- The neck through which a heater's diesel tank is filled, 1,000 a year.
- Datum: top face of the tank, a 1 mm steel sheet with a 56.4 mm hole.
- A deck lies above the tank, its top at 40 mm, with a wide opening round the neck. The cap must sit clear above it, with room for fingers.
- Cap (bought): M60 x 2 internal thread, reaching 12 mm down from the neck's end; its seal presses on that end.
- Strainer (bought): body 51.4 mm across, hanging inside from a 56 mm flange on the neck's end.
- The joint to the tank must be fuel-tight and survive a nozzle leaning on it.

A steel tank wants a steel neck that can be welded on, so I turn it from thick-walled S235 tube in one set-up. Starting from tube avoids boring out a 52 mm hole.

The strainer sets the 52 mm bore and the cap sets the 60 mm outside, which leaves a 4 mm wall. Below, a 56 mm spigot drops 4 mm into the tank's hole and centres the neck. The shoulder above it rests on the sheet, where the weld runs.

The height is 70 mm. The cap's rim then ends at 58 mm, 18 mm above the deck, so fingers fit under it. The thread is 14 mm long, 2 mm more than the cap uses, and runs out into a relief 4 mm long and 57 mm across. A 1.5 mm chamfer starts the cap and leaves a flat end for strainer and seal. It is painted with the tank, with the thread masked.

The model, in OpenSCAD:

```openscad
// Filler neck.

$fn = 96;

neck_d = 60;
neck_bore = 52;
neck_h = 70;
neck_thread = 14;
neck_pitch = 2;
neck_spigot = 56;
neck_sink = 4;
neck_chamfer = 1.5;
neck_relief = 57;

eps = 0.01;

// thread relief
module relief() {
    translate([0, 0, neck_h - neck_thread - 2 * neck_pitch])
        difference() {
            cylinder(d = neck_d + 2, h = 2 * neck_pitch);
            translate([0, 0, -eps])
                cylinder(d = neck_relief, h = 2 * neck_pitch + 2 * eps);
        }
}

module neck() {
    difference() {
        union() {
            // M60 x 2 for the cap
            rotate_extrude()
                polygon([
                    [0, 0],
                    [neck_d / 2, 0],
                    [neck_d / 2, neck_h - neck_chamfer],
                    [neck_d / 2 - neck_chamfer, neck_h],
                    [0, neck_h]
                ]);
            translate([0, 0, -neck_sink])
                cylinder(d = neck_spigot, h = neck_sink + 1);
        }
        relief();
        translate([0, 0, -neck_sink - eps])
            cylinder(d = neck_bore, h = neck_h + neck_sink + 2 * eps);
    }
}

neck();
```
